- Seals the joint between a motor's housing and its rear cover against hosing and dust, IP65.
- Datum: motor axis, joint plane.
- Both faces are 70 square with R6 corners, except the cover's upper two, which are left square; shallow grooves in the housing's sides reach in to 34.7 from the axis.
- Housing bore: 62, with a chamfer to 63. A round bearing shield of 61.95 passes through the joint.
- Cover's opening: 63 square, with metal left 7.3 mm round each screw's axis.
- Four M3 screws at ±29, ±29, each in a raised metal land 8.5 in diameter and 0.8 high, on which the cover seats.
- The screw holes are open to the outside.
- -20 to 40 °C outside, warmer at the motor; the cover comes off for service.
- 3,000 a year.

The metal lands fix the gap at 0.8 mm, so a 1 mm sheet is squeezed 20% however hard the screws are tightened. NBR suits the water and the temperature, and a steel-rule die cuts the whole outline in one stroke.

The outline is 69 mm square, which keeps the edge 0.2 mm inside the bottoms of the housing's grooves. The 62.4 mm bore clears the shield and leaves a strip 3.3 mm wide at the middle of each side, 3 mm of it between metal faces.

The screws' holes lead outside, so the seal has to run inside them: there are 5.4 mm of rubber between each hole and the bore, 2.9 of them backed by the cover. The holes are 8.8 mm and slip over the 8.5 mm lands, which also hold the gasket in place while the cover goes on.

CAD program (build123d, mm):

```python
"""Cover gasket."""

from build123d import *

FRAME, CORNER_R = 70, 6
COVER_SCREW_AT = FRAME / 2 - CORNER_R
GASKET_T = 1
GASKET_SIZE = 69
GASKET_BORE = 62.4
GASKET_HOLE_D = 8.8
UPPER_HOLES = [(side * COVER_SCREW_AT, COVER_SCREW_AT) for side in (1, -1)]
LOWER_HOLES = [(side * COVER_SCREW_AT, -COVER_SCREW_AT) for side in (-1, 1)]

with BuildPart() as gasket:
    with BuildSketch():
        RectangleRounded(GASKET_SIZE, GASKET_SIZE, GASKET_SIZE / 2 - COVER_SCREW_AT)
        Circle(GASKET_BORE / 2, mode=Mode.SUBTRACT)
        with Locations(*UPPER_HOLES, *LOWER_HOLES):
            Circle(GASKET_HOLE_D / 2, mode=Mode.SUBTRACT)
    extrude(amount=GASKET_T)

result = gasket.part
```
